This part shields the top wafer in an open-fronted rack from hands and drips. Datum: middle of the rack's front edge; x right, y back, in mm.
- Wafer: 300 across, centred at y 195; no fastener may sit over it.
- Side walls: grooves 5 high, floors at x ±192.5, with a ledge from ±190.7 outwards that can catch an edge pressed down.
- Bridge above: M3 screws come down through it at x ±178, y 132.5 and 219.5, and reach 5 below its underside.
- Back plate: inner face at y 387. Its side flanges, between x ±189.7 and ±190.7, rise into this level from y 353 back.
- Lock: a wire arm sweeps at this level within 50.5 of the point x 193.1, y 35.
- The whole rack may weigh 6.5 kg. 600 a year, with little money for tools.

Flat sheet does the job, and a laser cuts its outline without a tool. I take 2 mm 6061-T6, anodised: 384 × 384 mm less the cut-outs weighs about 0.77 kg, where steel would be 2.2 kg.

The edges reach x ±192, half a millimetre short of the groove floors and 1.3 mm over the ledges, so a hand pressing on the cover can't push these edges down onto the frames. The rear corners are notched 4 × 34 mm to clear the back plate's flanges.

At the right front everything beyond x 139 is cut away back to y 92. The arm's sweep comes in to x 142.6 and back to y 85.5, so it passes clear. No ledge lies under this cut edge, though: only the sheet's own stiffness holds it up, and a hard push can bend it towards the top frame, 14 mm below. Press on that corner by hand on the first cover, before more are cut. The nearest point of the cut is still over 170 mm from the wafer's centre, so the wafer stays covered. Four 4.2 mm holes take clinch nuts for the M3 screws, since 2 mm of aluminium is too thin for good threads.

CAD program (build123d, mm):

```python
"""Cover."""

from build123d import *

DEPTH = 386
SPAN = 370  # between the walls' seat faces
GROOVE_FLOOR = 7.5
NOTCH_Y = 92
CLINCH_HOLE = 4.2  # for M3 clinch nuts
BRIDGE_Y = 176
COVER_W, COVER_L, COVER_T = SPAN + 2 * GROOVE_FLOOR - 1, DEPTH - 2, 2
COVER_NOTCH_W, COVER_NOTCH_L = 4, 34  # clears the back plate's flanges
CUTAWAY_X, CUTAWAY_R, COVER_R = 139, 10, 20
COVER_SCREWS = [(x, y) for x in (-178, 178) for y in (-43.5, 43.5)]  # from above, outside the wafer's outline

half = COVER_W / 2
with BuildPart() as cover:
    with BuildSketch() as flat:
        Polygon((-half, 0), (CUTAWAY_X, 0), (CUTAWAY_X, NOTCH_Y), (half, NOTCH_Y), (half, COVER_L), (-half, COVER_L), align=None)
        fillet(flat.vertices().sort_by_distance((CUTAWAY_X, 0))[0], COVER_R)
        fillet(flat.vertices().sort_by_distance((CUTAWAY_X, NOTCH_Y))[0], CUTAWAY_R)
        with Locations((0, BRIDGE_Y)), Locations(COVER_SCREWS):
            Circle(CLINCH_HOLE / 2, mode=Mode.SUBTRACT)
        with Locations((-half, COVER_L), (half, COVER_L)):
            Rectangle(2 * COVER_NOTCH_W, 2 * COVER_NOTCH_L, mode=Mode.SUBTRACT)
    extrude(amount=COVER_T)

result = cover.part
```
